A fixed ladder leans against a machine's beam and is held near its top by one of these on each side. The beam's wall has a tapped M10 hole for each. Measured from that hole, the outer side of the ladder's stile is 43 mm further out from the ladder's middle. At the hole's height the stile's centreline stands 98 mm off the wall. The stile is a steel tube, 40 mm deep and 25 mm wide with a 2 mm wall, and leans 10.5° toward the wall. A longer stay holds it again 2680 mm lower. Take 750 N downward at the stile, half a climber with tools. The ladder must come off the wall as a whole, and 40 of these are needed each year.

One bent strap does the job: a leg welded to the outer side of the stile and a foot screwed to the wall. I cut it from 5 mm S235, 50 mm wide, and fold it once.

The leg reaches 108 mm from the wall. The stile's near side is about 78 mm off, so they overlap by 30 mm for the weld. The leg stands on edge under the load: 750 × 98 / (5 × 50² / 6) = 35 MPa. The foot is the weak spot. Alone it would carry this moment to the screw in twist, at 750 × 98 / (0.31 × 50 × 5²) = 190 MPa, and S235 yields in shear at about 136 MPa. It need not, because the lower stay keeps the stile from tilting with a force of only 750 × 98 / 2680 = 27 N. The stile, with a section modulus of about 2400 mm³, can take the whole moment at 750 × 98 / 2400 = 31 MPa. So nobody may climb the ladder until the lower stays are screwed on too.

The foot is 70 mm long and turns in behind the ladder, so nothing sticks out at the side. Its 11 mm hole lies 48 mm from the leg's outer face, which is the 43 mm to the stile plus the strap's own thickness. One M10 screw on each side releases the top of the ladder, and the stays come away with it.

The model, in CadQuery:

```python
"""Upper stay."""

import math
import cadquery as cq

CLEAR = {3: 3.4, 4: 4.5, 5: 5.5, 6: 6.6, 8: 9, 10: 11, 12: 13.5, 20: 22}  # ISO 273 medium
COLUMN_Y = 1490
BEAM_X = 3960
BEAM_DEPTH = 670
LADDER_FOOT = (5243, COLUMN_Y, 300)
LADDER_LEAN = 10.5
STAY, STAY_ZS, STAY_HOLE = (50, 5, 70), (400, 3080), 48


def stay(wall_x, z):
    """An angle strap whose foot lies on the wall, z = 0. The leg's outer face is at x = 0, the hole at x = -48, and y runs up the wall."""
    w, t, foot = STAY
    reach = round(LADDER_FOOT[0] - (z - LADDER_FOOT[2]) * math.tan(math.radians(LADDER_LEAN)) + 10 - wall_x)
    strap = (
        cq.Workplane("XZ")
        .moveTo(-foot, 0)
        .lineTo(-2 * t, 0)
        .tangentArcPoint((0, 2 * t), relative=False)
        .lineTo(0, reach)
        .lineTo(-t, reach)
        .lineTo(-t, 2 * t)
        .tangentArcPoint((-2 * t, t), relative=False)
        .lineTo(-foot, t)
        .close()
        .extrude(w / 2, both=True)
    )
    hole = cq.Workplane("XY").center(-STAY_HOLE, 0).circle(CLEAR[10] / 2).extrude(t)
    return strap.cut(hole)


result = stay(BEAM_X + BEAM_DEPTH, STAY_ZS[1])
```
